The owner of a pool robot lifts its dirt basket out by this part and shakes the basket empty. Heights are from the basket's inner floor.

- Basket: polypropylene, with two sockets on its floor, 20.4 x 12.4 mm and 2 mm deep, their centres 166 mm apart across the basket. The long side runs fore and aft. The joint is permanent.
- Inlet flap between the sockets: it swings up to height 59 and takes 143.6 mm across, centred.
- Closed lid: at least 111 mm above the floor at this place.
- Hand: room for four fingers, 80 mm wide and 25 mm high, with no sharp edge in the palm.
- Load: 40 N upward at the middle, when a full basket is pulled free of its holder.
- Chlorinated water, leaves and grit that must rinse off.
- 30,000 pieces a year.

The joint is permanent and the basket is polypropylene, so the grip is polypropylene as well and is welded in. Its feet, 20 x 12 mm and 2.5 mm thick, fill the sockets.

An arch reaches 101 mm above the floor, 10 mm short of the lid. Its legs are 2.8 mm thick and stand just outside the flap's sweep. They lean inward toward the top, so the moulding leaves its core.

The bar decides the strength. Taken as a beam on two supports 148 mm apart, 40 N gives 1,480 N mm. A flat strip 17 mm wide and 2.8 mm thick would see 66 MPa and yield. Two flanges along its edges, 2.2 mm thick, make the bar a channel 9 mm deep, and the stress falls to about 20 MPa, with the bar's edges rounded.

The channel opens downward, so the fingers pull on the flange edges: 40 N over 2 × 80 × 2.2 mm is 0.11 MPa. Left square, these edges and the two along the bar's top would be sharp in the palm, which the brief rules out. So both edges of each flange and the two top edges are rounded to 1 mm, which costs the bar little: square, it would see about 19 MPa. The rounds at the top run on down the outside of the legs. Rounded corners lead from bar to legs.

The model, in build123d:

```python
"""Basket grip, drawn where it sits in the robot: x forward, y across, z up.

The basket's inner floor lies at z = 43, and the grip's middle at x = 51, y = 0.
"""

import functools
import math
from build123d import *

DRAFT = 0.8
WALL = 2.5
INTAKE_X = 51
INNER = (41, (13, 79, 112), (2.5, 24, 4.5))
BASKET_WALL = 2
GRIP_Z, GRIP_B, GRIP_T, GRIP_FOOT = 144, 20, 2.8, (77, 89)
EDGE_R = 1  # on the bar's edges, which lie in the hand


def tan(degrees):
    return math.tan(math.radians(degrees))


def contour(points, inset=0.0):
    """Closed outline through (x, y, corner radius), anticlockwise, moved inward by inset."""
    corners = []
    for a, b, c in zip(points[-1:] + points[:-1], points, points[1:] + points[:1]):
        come, go = (Vector(b[:2]) - Vector(a[:2])).normalized(), (Vector(c[:2]) - Vector(b[:2])).normalized()
        left = Vector(-come.Y - go.Y, come.X + go.X) / (1 + come.dot(go))
        hand, tip = math.copysign(1, come.cross(go).Z), Vector(b[:2]) + left * inset
        r = b[2] - hand * inset if len(b) > 2 and b[2] else 0
        reach = r * math.tan(math.acos(max(-1, min(1, come.dot(go)))) / 2)
        corners.append((tip - come * reach, tip + (left - left.normalized()) * hand * r, tip + go * reach, r))
    edges = []
    for (start, middle, end, r), following in zip(corners, corners[1:] + corners[:1]):
        edges += [Edge.make_three_point_arc(start, middle, end)] if r else []
        edges += [Edge.make_line(end, following[0])] if (end - following[0]).length > 1e-6 else []
    return Wire(edges)


def oblong(x0, x1, y0, y1, r=0):
    return [(x0, y0, r), (x1, y0, r), (x1, y1, r), (x0, y1, r)]


def ruled(*wires):
    return Solid.make_loft(list(wires), ruled=True)


def prism(outline, z0, z1, inset=0.0, draft=DRAFT):
    """Drafted extrusion of points or of an outline function: full size at z0, smaller toward z1."""
    wire = outline if callable(outline) else functools.partial(contour, outline)
    if not draft:
        return Solid.extrude(Face(Pos(0, 0, z0) * wire(inset)), (0, 0, z1 - z0))
    return ruled(Pos(0, 0, z0) * wire(inset), Pos(0, 0, z1) * wire(inset + abs(z1 - z0) * tan(draft)))


def across(points):
    """An x, z outline, drawn out across the basket."""
    return Plane.XZ.offset(-100) * prism(points, 0, 200, draft=0)


INNER_FLOOR = INNER[0] + BASKET_WALL
GRIP_FEET = [oblong(INTAKE_X - GRIP_B, INTAKE_X + GRIP_B, *sorted((s * GRIP_FOOT[0], s * GRIP_FOOT[1]))) for s in (-1, 1)]  # cut to the grip's width below


def grip_arch(inset):
    arch = [(-GRIP_FOOT[0] - 4, INNER_FLOOR - 20), (GRIP_FOOT[0] + 4, INNER_FLOOR - 20), (GRIP_FOOT[0] - 3, GRIP_Z, 18), (3 - GRIP_FOOT[0], GRIP_Z, 18)]
    return Plane.YZ.offset(INTAKE_X - GRIP_B) * prism(arch, 0, 2 * GRIP_B, inset, 0)


def face_x(s, z):
    """Where the grip's rear (-1) or front (1) face lies at height z; the grip narrows upward."""
    return INTAKE_X + s * (GRIP_B / 2 - (z - INNER_FLOOR) * tan(DRAFT))


def flange(s):
    """The bar's rear (-1) or front (1) flange, with both lower edges rounded for the fingers."""
    low, inside = GRIP_Z - 9, GRIP_B / 2 - 3.5
    return across([(INTAKE_X + s * inside, low, EDGE_R), (face_x(s, low), low, EDGE_R),
                   (face_x(s, GRIP_Z), GRIP_Z), (INTAKE_X + s * (inside - 9 * tan(DRAFT)), GRIP_Z)][::s])


width = across([(face_x(s, z), z) for s, z in ((-1, INNER_FLOOR), (1, INNER_FLOOR), (1, GRIP_Z + 1), (-1, GRIP_Z + 1))])
with BuildPart() as grip:
    add(grip_arch(0) & width)
    fillet(grip.faces().sort_by(Axis.Z)[-1].edges().sort_by(SortBy.LENGTH)[-2:], EDGE_R)  # the bar's top edges; the rounds run on down the legs
    add(grip_arch(GRIP_T), mode=Mode.SUBTRACT)
    add([flange(s) & grip_arch(2) for s in (-1, 1)])  # their ends lie inside the legs
    add([prism(outline, INNER_FLOOR, INNER_FLOOR + WALL) & width for outline in GRIP_FEET])

result = grip.part
```
